- Closes the oil side of a turbocharger's bearing housing and forms the wall behind the compressor wheel.
- Datum: the bearing housing's joint face; plus is toward the compressor.
- Bearing housing: 126 mm bore, 8 mm deep.
- Compressor housing: 132.4 mm recess with its floor at +3 mm, then a 127 mm bore. A clamp draws the housings together; their flanges stay 0.15 mm apart.
- Compressor wheel: 92 mm across; its back lies at +18 mm at 20 mm diameter, +22 at 52 and +23 at the rim. It floats 0.1 mm axially.
- The diffuser's rear wall must lie at +24.5 mm.
- A split ring on the rotor, 1.5 mm wide at +13 mm, seals in an 18 mm bore.
- An oil baffle and screw heads reach +7.6 mm within 54 mm diameter.
- Boost of 300 kPa on one side, oil mist on the other; both joints must be tight.
- 20,000 a year.

Boost pushes the plate toward the bearing housing with 0.3 MPa × π × 63.5² = 3.8 kN. A rim 132 mm across and 3 mm thick takes this on the housing's face. Since the flanges stay 0.15 mm apart, the clamp nips the rim instead of closing on itself.

The plate is die cast in aluminium A380 and turned from both sides. At 20,000 a year the die gives a dished shape with walls mostly about 4 mm thick, and turning makes only the fits and the faces by the wheel. The finished wall thins to 2.3 mm beside the boss round the bore, and to 1.8 mm under the groove on the oil side.

Each spigot has 0.05 mm of radial play and a groove 3.15 mm wide. A 2.5 mm O-ring has 2.0 mm of height there, so it is squeezed by about 20%.

The front follows the wheel's back 0.7 mm away, well beyond the 0.1 mm float, and leaves 0.6 mm round the rim. The 18 mm bore has a 30° lead-in on the oil side, which closes the split ring as the plate goes on. The back is hollow, clear of baffle and screws.

CAD program (OpenSCAD, mm):

```openscad
// Seal plate, turned about X. The bearing housing's joint face lies at x = 78 (COLD_X); plus is toward the compressor.

$fn = 360;

COLD_X = 78;
WHEEL_R = 46;
WHEEL_X = 96;
DIFFUSER_X = 102.5;
BORE_D = 18;
MOUTH_X = 70;
MOUTH_R = 63;
PLAY = 0.05;
RIM_R = 66;
RIM_T = 3;
COLD_BORE = 63.5;
ARC_STEPS = 16;

// Points of the arc from a to b, without a; clockwise when r is positive.
function arc(a, b, r) =
    let (
        d = b - a,
        way = sign(r),
        h = sqrt(r * r - d * d / 4),
        c = (a + b) / 2 + way * h * [d.y, -d.x] / norm(d),
        start = atan2(a.y - c.y, a.x - c.x),
        sweep = -way * 2 * asin(norm(d) / 2 / abs(r))
    )
    [for (i = [1:ARC_STEPS])
        let (t = start + sweep * i / ARC_STEPS)
        i == ARC_STEPS ? b : c + abs(r) * [cos(t), sin(t)]];

// A point's third value is the radius of the arc that leads to it.
function outline(points) =
    [for (i = [0:len(points) - 1])
        let (p = points[i], end = [p.x, p.y])
        each len(p) > 2 ? arc([points[i - 1].x, points[i - 1].y], end, p[2]) : [end]];

function groove(x, width, rim, root) =
    [[x, rim], [x, root], [x + width, root], [x + width, rim]];

// The mouth of a bore, with a cone that closes a seal ring.
function lead_in(x, r, way, size = 0.6, angle = 30) =
    [[x + way * size / tan(angle), r], [x, r + size]];

SEAL_GROOVES = [[COLD_X - 5.3, MOUTH_R], [COLD_X + 8, COLD_BORE]];
SEAL_PLATE_RIM = [
    [MOUTH_X + 1, MOUTH_R - 0.6],
    [MOUTH_X + 1.5, MOUTH_R - PLAY],
    each groove(SEAL_GROOVES[0][0], 3.15, MOUTH_R - PLAY, MOUTH_R - 2),
    [COLD_X, MOUTH_R - PLAY],
    [COLD_X, RIM_R],
    [COLD_X + RIM_T, RIM_R],
    [COLD_X + RIM_T, COLD_BORE - PLAY],
    each groove(SEAL_GROOVES[1][0], 3.15, COLD_BORE - PLAY, COLD_BORE - 2),
    [DIFFUSER_X - 0.5, COLD_BORE - PLAY],
    [DIFFUSER_X, COLD_BORE - 0.55]
];
WHEEL_BACK = [[WHEEL_X, 10], [WHEEL_X + 4, 26, 40], [DIFFUSER_X - 1.5, WHEEL_R]];  // the hub swells behind the disc, where the bore is stressed most
SEAL_PLATE_FACE = [
    [DIFFUSER_X, WHEEL_R + 0.6],
    [WHEEL_BACK[2][0] - 0.7, WHEEL_R + 0.6],
    [WHEEL_BACK[1][0] - 0.7, WHEEL_BACK[1][1]],
    [WHEEL_X - 0.7, WHEEL_BACK[0][1], -WHEEL_BACK[1][2]],
    [WHEEL_X - 0.7, BORE_D / 2],
    each lead_in(88, BORE_D / 2, 1)
];
SEAL_PLATE_BACK = [
    [88, 12.5], [91.5, 13], [93.5, 15, -2], [95.5, 26], [96.5, 45],
    [98, 49], [98, 55.5], [95, 58.5, -3], [MOUTH_X + 1, 59.3]
];
profile = concat(SEAL_PLATE_RIM, SEAL_PLATE_FACE, SEAL_PLATE_BACK);

module seal_plate() {
    rotate([0, 90, 0])
        rotate_extrude()
            polygon([for (p = outline(profile)) [p.y, p.x]]);
}

seal_plate();
```
